A cleaning drone needs a belly tank for 52 L of detergent, 100 a year. With the floor under the aircraft's middle as datum and the nose towards -y, the room runs from z = 110 to 510, y = -480 to 200 and x = -289 to 289, less four 30 mm legs that run from (±204, ±250, 557) to (±385, ±385, 15), and less the lance's 30 mm bow, whose clamps sit on the two front legs at z = 465 to 530 and reach 29 mm behind the legs' axes. It is filled from above through a neck with a 100 mm spigot, which must lie ahead of the canopy's front at y = -293, and drained through an equal neck at its lowest point. Rails hold it by welded bosses with 16 mm spigots at y = -170 and 40, z = 300 on both sides; a pump on four more such bosses, 82 x 52 mm apart, and a level sensor and a sight hose, each in a grommet for a 16 mm hole, are fitted too. Inside pressure stays below 50 mbar.

A closed vessel of this size at 100 a year is rotomoulded: the mould is cheap and the wall comes out in one piece. HDPE is not dissolved by detergent, and necks and bosses of the same plastic can be spin-welded to it. But detergent can crack polyethylene that stays under stress, as it does round the bosses that carry the full tank, so the powder must be a grade with high resistance to stress cracking. The wall is 3.5 mm, with 10 mm radii on the outer edges, which the powder fills evenly.

The body is 572 mm wide and reaches from z = 151 to 505. Its front slopes down at 39° and its sides at 35° to a small flat floor with the lower neck, so nearly all the liquid runs to the outlet. The front corners are cut back for the legs and the bow's clamps.

A bulge in front carries the filler at y = -343, in the open. Its top lies 18 mm below the body's, so about 2 L of air stay in, and whether the full 52 L go in is to be tested. A second one behind adds volume low down and gives the level sensor a flat face. The sloping front also seats the pump, on four bosses near the outlet. Neck openings are routed, small holes drilled in a jig.

CAD program (FreeCAD, mm):

```python
"""Tank."""

import math
import FreeCAD as App
import Part
from FreeCAD import Vector

X = Vector(1, 0, 0)


def polar(r, degrees):
    return r * math.cos(math.radians(degrees)), r * math.sin(math.radians(degrees))


def four(x, y):
    return [(x, y), (-x, y), (-x, -y), (x, -y)]


TANK_T, TANK_R, TANK_BLEND, TANK_TOP, TANK_BOTTOM, TANK_HALF, TANK_FRONT, TANK_BACK = 3.5, 10, 4, 505, 151, 286, 283, 72
TANK_CHIN = ((67, TANK_BOTTOM), (TANK_FRONT, 329))
TANK_BROW, TANK_NAPE = (270, (TANK_FRONT, 460), (240, TANK_TOP)), (90, (TANK_BACK, 385), (-45, TANK_TOP))
TANK = [(270, *TANK_CHIN), (270, (TANK_FRONT, 0), (TANK_FRONT, 1)), TANK_BROW, (90, (TANK_BACK, 0), (TANK_BACK, 1)), TANK_NAPE,
        *[(a, *p) for a in (0, 180) for p in (((117, TANK_BOTTOM), (TANK_HALF, 270)), ((TANK_HALF, 0), (TANK_HALF, 1)), ((TANK_HALF, 420), (236, TANK_TOP)))],
        *[(a, *p) for a in (228, 312) for p in (((343, 0), (343, 1)), ((343, 445), (295, TANK_TOP)))]]
FILLER_Y, FILLER_TOP, FILLER_BOTTOM = -343, 487, 348
FILLER = [(270, (341, FILLER_BOTTOM), (412, 419)), (270, (412, 0), (412, 1)), (90, (-215, 0), (-215, 1)), *[(a, (69, 0), (69, 1)) for a in (0, 180)]]
SHELF_HALF, SHELF_BOTTOM, SHELF_TOP = 270, 207, 315
SHELF = [(270, (-25, 0), (-25, 1)), (90, (140, 0), (140, 1)), *[(a, (SHELF_HALF, 0), (SHELF_HALF, 1)) for a in (0, 180)]]
NECK_HOLE = 100
INSERT_D = 16
RAIL_SCREW_Y = (-170, 40)
RAIL_SCREW_Z = 300
LEVEL_Y, LEVEL_Z, LEVEL_D = 105, 288, 16
SPARE_AT, SPARE_D, SIGHT_AT = (-160, 473), 12, (150, 480)  # x and z of a plugged port in the brow, and of the sight hose's in the back
PUMP_X = -14
PUMP_Z = 223
PUMP_FEET = four(41, 26)


def hole(at, along, d, depth):
    return Part.makeCylinder(d / 2, depth, at, along)


def block(x, y, z):
    """A box between pairs of coordinates."""
    return Part.makeBox(x[1] - x[0], y[1] - y[0], z[1] - z[0], Vector(x[0], y[0], z[0]))


def facet(azimuth, a, b):
    """A point and the normal of the plane through two (radius, z) points at that azimuth; the normal looks out of the body."""
    normal = Vector(*polar(b[1] - a[1], azimuth), a[0] - b[0])
    normal.normalize()
    return Vector(*polar(a[0], azimuth), a[1]), normal


def faceted(planes, low, high, inset=0):
    """The convex body under the planes and between two heights, every face moved in by inset."""
    body = block((-900, 900), (-900, 900), (low + inset, high - inset))
    for origin, normal in planes:
        body = body.cut(Part.makeCylinder(3000, 3000, origin - normal * inset, normal)).Solids[0]
    return body


# Each place is a point on the wall and the direction out of the tank
CHIN = facet(270, *TANK_CHIN)[1]
PUMP_ORIGIN = Vector(PUMP_X, -TANK_CHIN[0][0] - (PUMP_Z - TANK_BOTTOM) * abs(CHIN.z / CHIN.y), PUMP_Z)
RAIL_INSERTS = [(Vector(s * TANK_HALF, y, RAIL_SCREW_Z), X * s) for s in (1, -1) for y in RAIL_SCREW_Y]
PUMP_INSERTS = [(PUMP_ORIGIN + X * x + CHIN.cross(X) * y, CHIN) for x, y in PUMP_FEET]
NECKS = [(Vector(0, FILLER_Y, FILLER_TOP), Vector(0, 0, 1)), (Vector(0, 0, TANK_BOTTOM), Vector(0, 0, -1))]
LEVEL = (Vector(-SHELF_HALF, LEVEL_Y, LEVEL_Z), X * -1)


def on_facet(azimuth, a, b, x, z):
    """A place on a front or back facet."""
    r = a[0] + (b[0] - a[0]) * (z - a[1]) / (b[1] - a[1])
    return Vector(x, polar(r, azimuth)[1], z), facet(azimuth, a, b)[1]


SPARE, SIGHT = on_facet(*TANK_BROW, *SPARE_AT), on_facet(*TANK_NAPE, *SIGHT_AT)
TANK_PORTS = [(RAIL_INSERTS + PUMP_INSERTS, INSERT_D), ([LEVEL, SIGHT], LEVEL_D), ([SPARE], SPARE_D)]


def touches(edge, shape):
    """Whether the middle of the edge lies on the skin of the shape."""
    middle = Part.Vertex(edge.valueAt((edge.FirstParameter + edge.LastParameter) / 2))
    return shape.Shells[0].distToShape(middle)[0] < 1e-3


def tank_body(inset):
    body, *bulges = [faceted([facet(*f) for f in facets], low, high, TANK_R).makeOffsetShape(TANK_R - inset, 1e-4)
                     for facets, low, high in ((TANK, TANK_BOTTOM, TANK_TOP), (FILLER, FILLER_BOTTOM, FILLER_TOP), (SHELF, SHELF_BOTTOM, SHELF_TOP))]
    for bulge in bulges:
        joined = body.fuse(bulge).Solids[0]
        # The seam between body and bulge lies on both skins
        seam = [e for e in joined.Edges if touches(e, bulge) and touches(e, body)]
        body = joined.makeFillet(TANK_BLEND + inset, seam).Solids[0]
    return body


holes = [hole(at, out * -1, d, 2 * TANK_T)
         for places, d in ((NECKS, NECK_HOLE), *TANK_PORTS)
         for at, out in places]

result = tank_body(0).cut(tank_body(TANK_T)).cut(holes)
Part.show(result)
```
